Four TO-247 transistors in an inverter need cooling by rising air alone; expect a few watts in all. Your part stands upright in the box and carries them on one flat face.

Datum: middle of that face's bottom edge, x away from the transistors, y along the face, z up.
- Transistor screws: M3, at y ±9.5 and ±28.5, z 24, reaching 6 mm past the face. A silicone pad 80 mm long lies between.
- Base posts: M3 screws from below at x 12.5, y ±23.75, reaching 9.5 mm up.
- Protective earth: an M4 screw from above at x 12.5, y 4.75, reaching 6.7 mm down.
- Air enters through floor slots beneath you.
- Room: 20 mm in x, and 46 mm in height including the earth screw's head, which takes 4.4 mm.

We build 2,000 inverters a year, one sink in each.

Every feature except the screw holes runs vertically, so one extruded section in 6063 does the job, sawn to 40 mm. With the earth screw on top that makes 44.4 mm of the 46 mm available.

The back is 5 mm thick and 80 mm long, as long as the pad. Eight fins, 2.5 mm thick, stand 12 mm out from it, 17 mm from the face in all. They leave gaps of up to 7 mm that run upwards with the air.

The fin pitch is 9.5 mm, half the transistor pitch. Each transistor screw therefore comes out midway between two fins: its thread goes right through the back, is easy to tap, and the screw's last millimetre has room. The same pitch puts fins at y 4.75 and ±23.75, where the vertical screws sit. Those three fins swell to 8 mm rounds and are tapped 11 mm deep from the sawn ends, so no separate brackets are needed.

The part in FreeCAD (millimetres):

```python
"""Heat sink."""

import FreeCAD as App
import Part
from FreeCAD import Vector

SINK_L = 80
SINK_H = 40
SINK_BACK, SINK_DEPTH, FIN_T, FIN_PITCH, PORT_X, PORT_D = 5, 17, 2.5, 9.5, 12.5, 8
SINK_PORTS, EARTH_PORT = (-2.5 * FIN_PITCH, 2.5 * FIN_PITCH), FIN_PITCH / 2
PORT_TAP = 11
FET_TAP = 7
FET_PITCH = 19
FET_Z = 24
FETS = [FET_PITCH * k for k in (1.5, 0.5, -0.5, -1.5)]

back = Part.makeBox(SINK_BACK, SINK_L, SINK_H, Vector(0, -SINK_L / 2, 0))
fins = [
    Part.makeBox(SINK_DEPTH, FIN_T, SINK_H, Vector(0, (k - 3.5) * FIN_PITCH - FIN_T / 2, 0))
    for k in range(8)
]
ports = [
    Part.makeCylinder(PORT_D / 2, SINK_H, Vector(PORT_X, y, 0))
    for y in (EARTH_PORT, *SINK_PORTS)
]
sink = back.multiFuse(fins + ports).removeSplitter()

# M3, to the base
holes = [Part.makeCylinder(1.5, PORT_TAP, Vector(PORT_X, y, 0)) for y in SINK_PORTS]
# M4, earth
holes.append(Part.makeCylinder(2, PORT_TAP, Vector(PORT_X, EARTH_PORT, SINK_H), Vector(0, 0, -1)))
# M3, transistors
holes += [Part.makeCylinder(1.5, FET_TAP, Vector(0, y, FET_Z), Vector(1, 0, 0)) for y in FETS]

result = sink.cut(holes)
Part.show(result)
```
